- Job: floor of the battery bay under a 2.1 kg camera quadcopter. It carries the pack and takes the ground if the aircraft settles on a bump.
- Datum: axis of the foremost post, y aft.
- Hangs from seven posts, 6 mm across with M3 threads, at (0, 0), (±10, 43), (±27.5, 96) and (±27.5, 163).
- Pack: 45 mm wide, from y = 48 to 184, 475 g. All of it needs cover from below.
- Two hand nuts, 20 mm across, must be reached from below. Their centres move between (±36.6, 42.7) and (±36.4, 26.9).
- Load: the pack at 2.9 g, about 14 N. On a bump, up to the whole aircraft's weight, 21 N, upward at one point.
- Grass, gravel and dust.
- 300 a year; no moulds.

The load is small and the piece is flat, so I rout it from 1.5 mm phenolic laminate, which is light and needs no form tool.

If the whole 14 N is spread between the two rear rows of posts, 67 mm apart, the moment is 14 × 67 / 8 = 117 N·mm. On a section 66 mm wide that gives 4.7 MPa, far below what the laminate bears.

A bump asks more. Its worst place is about midway between the front post and the next row, 43 mm apart, where the skid is only 22 mm wide. There 21 N at one point gives 21 × 43 / 4 = 226 N·mm and 27 MPa, about a quarter of the laminate's bending strength of roughly 100 MPa.

The outline follows the pack and the nuts. It is 66 mm wide over the rear posts, narrows to 50 mm at the pack's front, and tapers to the single front post. That leaves the hand nuts open from below. It runs from 6 mm ahead of the front post to 2 mm behind the pack.

Seven 3.2 mm holes take M3 screws from below. There are no windows, so stones cannot reach the pack from below. Rounded corners suit the cutter and slide over grass.

CAD program (build123d, mm):

```python
"""Battery skid. The floor of the battery bay. It covers the whole pack, and leads a touch of the ground into the frame by its posts.
The foremost post's axis, the brief's datum, stands at y = 45 here; the underside is at z = 0."""

import math
from build123d import *

CLEAR = {2: 2.2, 2.5: 2.7, 3: 3.2}
SKID_T = 1.5
NOSE_POST, STOP_POST, MIDDLE_POST, TAIL_POST = (0, 45), (10, 88), (27.5, 141), (27.5, 208)
SKID_OUTLINE = [(6, 39, 5), (13, 78, 20), (25, 92, 10), (25, 122, 20), (33, 136, 10), (33, 214, 8), (24, 231, 8)]


def both(*points):
    """Each point, and its mirror image in x."""
    return [(s * p[0], *p[1:]) for p in points for s in (1, -1)]


def whole(half):
    """A symmetric outline from its half."""
    return [*half, *((-x, y, r) for x, y, r in reversed(half))]


def rounded(corners):
    """A face through the corners (x, y, radius)."""
    points = [Vector(x, y) for x, y, _ in corners]
    arcs = []
    for k, (point, corner) in enumerate(zip(points, corners)):
        back, on = (points[k - 1] - point).normalized(), (points[(k + 1) % len(points)] - point).normalized()
        half = math.radians(back.get_angle(on)) / 2
        run = corner[2] / math.tan(half)
        arcs.append((point + back * run, point + (back + on).normalized() * (corner[2] / math.sin(half) - corner[2]), point + on * run))
    with BuildSketch() as sketch:
        with BuildLine():
            for (start, middle, end), after in zip(arcs, [*arcs[1:], arcs[0]]):
                if (end - start).length > 1e-6:
                    ThreePointArc(start, middle, end)
                Line(end, after[0])
        make_face()
    return sketch.sketch


BAY_POSTS = [*both(MIDDLE_POST, TAIL_POST, STOP_POST), NOSE_POST]

with BuildPart() as skid:
    with BuildSketch():
        add(rounded(whole(SKID_OUTLINE)))
    extrude(amount=SKID_T)
    with Locations(*BAY_POSTS):
        Hole(CLEAR[3] / 2)

result = skid.part
```
